Three pairs of cranks sit on a circuit breaker's pole shaft, and each pair carries a cross pin 32 mm from the shaft's axis. One design of pin is to serve all three. Distances are from the middle of a pair.

- Cranks: 8 mm bores, each plate from 3.4 to 8.1 mm on its side.
- Middle pair: a 6.35 mm link with an 8 mm bore turns on the pin between the cranks. It holds the shaft against about 3 × 46 = 138 Nm in a fault, at a lever of 31.4 mm, so 4.4 kN.
- Outer pairs: an opening spring of 2.2 mm wire hooks on at 17 mm and pulls with about 160 N. On one of them the pin also works a 5 mm switch plunger at 28 mm.
- Middle pair again: the pin moves a flag at 24 to 26.5 mm and a lever that starts at 28.1 mm. A frame stands at 33 mm, and the pin goes in from the other side through a 13 mm hole.
- 10,000 operations; 9,000 pins a year.

Using one pin in three places saves two variants and rules out a mix-up. It is turned from 42CrMo4, hardened and ground to 7.97 mm, which leaves 0.03 mm in the bores. Link, flag, lever and plunger rub on it, so a soft pin would wear.

The link loads it most. Between the cranks it bends by 2200 N × (5.75 − 1.6) mm = 9.1 Nm, which gives 9100 / 49.7 = 183 MPa, modest for this steel.

A head of 11.5 mm holds one side and passes the 13 mm hole in the frame. A groove for an E-clip just outside the other crank holds the second side.

Beyond the clip the tail runs on to 32 mm. That reaches flag, lever and plunger and stops 1 mm short of the frame. A neck 3 mm wide at 17 mm keeps the spring's hook in place. The spring bends the tail most at the 6 mm clip groove: 160 × 8.75 / 21.2 = 66 MPa.

CAD program (build123d, mm):

```python
"""Drive pin."""

import math
from build123d import *

RUN = 0.03  # a ground pin is so far under its reamed bore
CLIP = {3.2: (7, 0.6), 4: (9, 0.7), 5: (11, 0.7), 6: (12, 0.7), 7: (14, 0.9), 8: (16, 1), 9: (18.5, 1.1)}  # DIN 6799, by groove
POLE_PITCH = 95
OPENING_SPRING_X = 112
LINK_CLIP_X = 8.25


def outline(*corners):
    """A polygon; a third number rounds that corner."""
    points = [c[:2] for c in corners]
    if sum(a[0] * b[1] - b[0] * a[1] for a, b in zip(points, points[1:] + points[:1])) < 0:
        points.reverse()
    with BuildSketch() as s:
        Polygon(*points, align=None)
        for radius in sorted({c[2] for c in corners if len(c) > 2 and c[2]}):
            wanted = [c[:2] for c in corners if c[2:] == (radius,)]
            fillet([v for v in s.vertices() if any(math.dist((v.X, v.Y), p) < 1e-5 for p in wanted)], radius)
    return s.sketch


def turn(start, *steps, bore=0, edge=0.3, axis="z"):
    """Revolves a stepped round: each step is a diameter and where it ends. Both ends are chamfered."""
    points, at = [], start
    for d, end in steps:
        points += [(d / 2, at), (d / 2, end)]
        at = end
    if edge:
        first, last = points[0][0], points[-1][0]
        points = [(first - edge, start), (first, start + edge), *points[1:-1], (last, at - edge), (last - edge, at)]
    plane, about = {"x": (Plane.YX, Axis.X), "y": (Plane.XY, Axis.Y), "z": (Plane.XZ, Axis.Z)}[axis]
    revolve((plane * outline((bore / 2, start), *points, (bore / 2, at))).face(), about)


def groove(d, at):
    """The step of a turned piece that takes an E-clip."""
    return (d, at + CLIP[d][1] + 0.05)


def necked(d, places, width):
    """The steps of a turned piece as far as its last neck. Each neck keeps the loop of a spring."""
    return [step for at in places for step in ((d, at - width / 2), (d - 0.8 * width, at + width / 2))]


with BuildPart() as p:
    turn(-9.8, (11.5, -8.2), (8 - RUN, LINK_CLIP_X), groove(6, LINK_CLIP_X), *necked(8 - RUN, [OPENING_SPRING_X - POLE_PITCH], 3), (8 - RUN, 32))

result = p.part
```
